- Turns the six moving contact arms of a three-pole, 400 V switch together, by 26°, and insulates the poles.
- Datum: its axis at the middle pole; x toward the contacts, z away from the switch's back.
- Poles at y = 0 and ±45, in chambers 38 wide (middle 43).
- Bearings: split, 14.2 bore, on the axis, in the case's walls from y = -67.2 to 70. The shaft runs on to y = 84, outside the case.
- Arms: 5 thick, 4.25 either side of each pole's middle, on a 4 mm pin at (-2, -15.5). They need 2° of free turn each way from closed.
- Each arm's spring, 6.5 in diameter, stands at x = 23, from z = -8 to 2.5, and gives 49 N at the tip, x = 49.
- Drive: 5 mm crank pin at (34.4, -2), about 450 N. Its two links stand at y = ±10.3 to ±12.3.
- Main spring: its hook, of 4.4 mm wire at y = 0, comes down to about z = 6 near x = 18 on the turned crossbar, with the contacts open.
- Handle: its two heels, 2 thick from y = ±17.1 outward, come down on the crossbar at (-12, 6) if contacts weld. It must stop them there, so that the handle can't reach off.
- Microswitch at y = 79, pressed at radius 24 until 17° open.
- Arc heat; 1,500 a year.

One piece has to insulate three poles, hold six springs and stand arc heat, so I mould it in glass polyester (BMC) by compression. The mould parts through the axis, and the holders' sides draw in by 1° above and below it. The pin bores run across the draw, so they are drilled afterwards.

Each pole has a 20 mm holder with two slots for 5 mm arms, 5.8 mm wide at the mouth and 5.3 mm at the roof, and a 2.7 mm wall between them, which the spring pockets thin to 1.3 mm. The slots' roofs leave the arms room to turn, and blind pockets seat the springs.

The shaft is 14 mm. An outer pole twists it with 2 x 49 N x 49 mm = 4.8 N m, which is about 9 MPa. Collars of 24 mm beside the outer holders cover the bearing openings between chambers.

Two tails behind the shaft meet the handle if contacts weld. At the end a cam of 24 mm radius keeps the microswitch pressed until the contacts are well apart.

CAD program (CadQuery, mm):

```python
"""Crossbar, drawn closed. The origin is on the switch's back at the middle pole, so the axis lies at x = -6, z = 46."""

from math import cos, radians, sin, tan
import cadquery as cq


def polar(length, angle):
    return cq.Vector(length * cos(radians(angle)), length * sin(radians(angle)))


CUT_R = 2
STRAP_T = 5
PARTING = 46
SHOULDER_Z = 118
DRAFT = 1
POLE_PITCH = 45
POLES = (-POLE_PITCH, 0, POLE_PITCH)
CHAMBER_X = 67
CHAMBER_WS = (38, 43, 38)
BED_Z = 16
SEAT_PLAY = 0.2
SLIGHT_DRAFT = 0.6
STRAP_TOP = BED_Z + STRAP_T
TIP_T = 2.5
ARM_Z, ARM_H, ARM_T, ARM_TAIL, ARM_NOSE = STRAP_TOP + 2 * TIP_T, 12, 5, -22, 50
ARM_YS = (-4.25, 4.25)  # two arms share a pole's current: 30 kA peak lifts each tip with 93 N, against 49 N from its spring and 70 N from a steel core under the arms
ARM_PIVOT = cq.Vector(-8, 30.5)
ARM_PIN_D = 4
ARM_PLAY = (0.36, 1.8)  # over its tail and its nose, in the crossbar's slot
ARM_TOP = ARM_Z + ARM_H
SHAFT, SHAFT_D, SHAFT_YS = cq.Vector(-6, PARTING), 14, (-67, 84)  # its upper end leaves the case
SHAFT_COLLAR, COLLAR_PLAY = 24, 0.3  # collars cover the bearings between the poles
HOLDER_W, HOLDER_FOOT, HOLDER_TOP, HOLDER_BACK, TAIL_X, TAIL_RISE, TAIL_W = 20, 24, 53.5, -20, -24, 6, 3.5
CONTACT_SPRING_X, CONTACT_SPRING = 17, (6.5, 1.3, 10.5)  # outside, wire, fitted length; 49 N at each arm's tip
AUX = (16, 10.3, 28)
AUX_TRAVEL = 1.7
AUX_CAM_R, AUX_CAM_W, AUX_DWELL, AUX_RAMP_END = 24, 8, 14, 24  # it reports "closed" until the crossbar has turned 17 degrees and the tips are 12 apart
AUX_BACK = 74
AUX_Y = AUX_BACK + AUX[1] / 2
LINK_PIN_D = 5
YOKE_Y = 17.1
HANDLE = cq.Vector(11, 76)
UPPER_L = 35
LOWER_L = 24
KNEE_LEAN = 17
KNEE_BEND = 3
PIVOT = HANDLE + cq.Vector(-1, 24)
KNEE = PIVOT + polar(UPPER_L, -90 + KNEE_LEAN)
CRANK = KNEE + polar(LOWER_L, -90 + KNEE_LEAN + KNEE_BEND)
HOLDER = [(HOLDER_BACK, PARTING), (HOLDER_BACK + 1, HOLDER_FOOT), (ARM_PIVOT.x + 7, HOLDER_FOOT), (CRANK.x + 4, ARM_TOP - 5), (CRANK.x + 6.5, ARM_TOP - 1), (CRANK.x + 7, PARTING),
          (CRANK.x + 4, HOLDER_TOP - 3), (CRANK.x - 3, HOLDER_TOP), (HOLDER_BACK + 2, HOLDER_TOP)]
HOLDER_CORE_XS, HOLDER_CORE_W, HOOK_POCKET, SHAFT_CONE = (-13, 9), 8, (18, 7, 3), 0.4
THROUGH = 2500


def holes(spots, d, reach=THROUGH):
    """Round holes along y, at (x, z), that go reach to both sides of the XZ plane."""
    return cq.Workplane("XZ", origin=(0, reach, 0)).pushPoints(spots).circle(d / 2).extrude(2 * reach)


def block(xs, ys, zs, r, draft):
    """A block over the given spans, with rounded corners; it narrows from zs[0] to zs[1]."""
    plane = cq.Plane((sum(xs) / 2, sum(ys) / 2, zs[0]), (1, 0, 0), (0, 0, zs[1] - zs[0]))
    w, h = abs(xs[1] - xs[0]), abs(ys[1] - ys[0])
    outline = cq.Sketch().rect(w, h).vertices().fillet(r)
    return cq.Workplane(plane).placeSketch(outline).extrude(abs(zs[1] - zs[0]), taper=draft)


def about(middle, size):
    return middle - size / 2, middle + size / 2


def lug_on_crossbar(outline, y, wide, widest=PARTING):
    """An outline, as a sketch or its corners (x, z), whose two sides draw in above and below the level where it is widest."""
    reach, half = SHOULDER_Z - PARTING, wide / 2
    drawn = half - reach * tan(radians(DRAFT))
    plane = cq.Workplane("XZ", origin=(0, y + wide, 0))
    profile = plane.placeSketch(outline) if isinstance(outline, cq.Sketch) else plane.polyline(outline).close()
    sides = (
        cq.Workplane("YZ", origin=(-CHAMBER_X, y, widest))
        .polyline([(half, 0), (drawn, reach), (-drawn, reach), (-half, 0), (-drawn, -reach), (drawn, -reach)])
        .close()
        .extrude(2 * CHAMBER_X)
    )
    return profile.extrude(2 * wide).intersect(sides)


def turned(profile):
    """A solid of revolution about the shaft's axis, from its corners (radius, y)."""
    return (
        cq.Workplane("XY", origin=(SHAFT.x, 0, PARTING))
        .polyline(profile)
        .close()
        .revolve(360, (0, 0, 0), (0, 1, 0))
    )


def aux_cam():
    """Its dwell keeps the auxiliary switch pressed until the contacts are well apart."""
    low, start, end = AUX_CAM_R - AUX_TRAVEL - SEAT_PLAY, 96, 90 - AUX_DWELL
    return (
        cq.Sketch()
        .arc((SHAFT.x, SHAFT.y), AUX_CAM_R, end, start - end)
        .segment(SHAFT - cq.Vector(SHAFT_D / 2 + 2, 0))
        .segment(SHAFT + cq.Vector(SHAFT_D / 2 + 4, 0))
        .segment(SHAFT + polar(low, 90 - AUX_RAMP_END))
        .close()
        .assemble()
    )


def moulded_crossbar():
    """Carries the six arms. Each one's tail leaves the slot's roof when the tips meet, which gives the wipe."""
    (low, high), collar = SHAFT_YS, CHAMBER_WS[0] / 2 - COLLAR_PLAY
    slot = [(ARM_TAIL, HOLDER_FOOT), (ARM_NOSE, HOLDER_FOOT), (ARM_NOSE, ARM_TOP + ARM_PLAY[1]), (ARM_TAIL, ARM_TOP + ARM_PLAY[0])]
    tail = [(SHAFT.x, PARTING + TAIL_RISE), (TAIL_X, PARTING + TAIL_RISE), (TAIL_X - 0.3, PARTING), (SHAFT.x, PARTING - TAIL_RISE)]
    crossbar = cq.Workplane()
    for y in POLES:
        crossbar = crossbar.union(lug_on_crossbar(HOLDER, y, HOLDER_W))
        for dy in ARM_YS:
            crossbar = crossbar.cut(lug_on_crossbar(slot, y + dy, ARM_T + 0.8, HOLDER_FOOT))
    # the ends and the collars' faces are blunt cones
    shaft = turned([(0, low), (SHAFT_D / 2, low + SHAFT_CONE), (SHAFT_D / 2, high - SHAFT_CONE), (0, high)])
    ring = [(0, HOLDER_W / 2 - 1), (SHAFT_COLLAR / 2, HOLDER_W / 2 - 1), (SHAFT_COLLAR / 2, collar - SHAFT_CONE), (0, collar)]
    for y in POLES[::2]:
        for s in (-1, 1):
            shaft = shaft.union(turned([(r, y + s * dy) for r, dy in ring]))
    crossbar = crossbar.union(shaft)
    for y in POLES:
        crossbar = crossbar.cut(block(HOLDER_CORE_XS, about(y, HOLDER_CORE_W), (HOLDER_TOP, PARTING), r=CUT_R, draft=DRAFT))
    crossbar = crossbar.cut(block((0, HOOK_POCKET[0]), about(0, HOOK_POCKET[1]), (HOLDER_TOP, HOLDER_TOP - HOOK_POCKET[2]), r=CUT_R, draft=DRAFT))  # clears the main spring's hook
    for s in (-1, 1):  # tails that stop the handle if contacts weld
        crossbar = crossbar.union(lug_on_crossbar(tail, s * (YOKE_Y + TAIL_W / 2), TAIL_W))
    crossbar = crossbar.union(lug_on_crossbar(aux_cam(), AUX_Y, AUX_CAM_W))
    seats = [(CONTACT_SPRING_X, y + dy) for y in POLES for dy in ARM_YS]
    return crossbar.cut(
        cq.Workplane("XY", origin=(0, 0, HOLDER_FOOT))
        .pushPoints(seats)
        .circle((CONTACT_SPRING[0] + 0.8) / 2)
        .extrude(ARM_TOP + CONTACT_SPRING[2] - HOLDER_FOOT, taper=SLIGHT_DRAFT)
    )


def make_crossbar():
    return (
        moulded_crossbar()
        .cut(holes([ARM_PIVOT], ARM_PIN_D))
        .cut(holes([CRANK], LINK_PIN_D))
    )


result = make_crossbar()
```
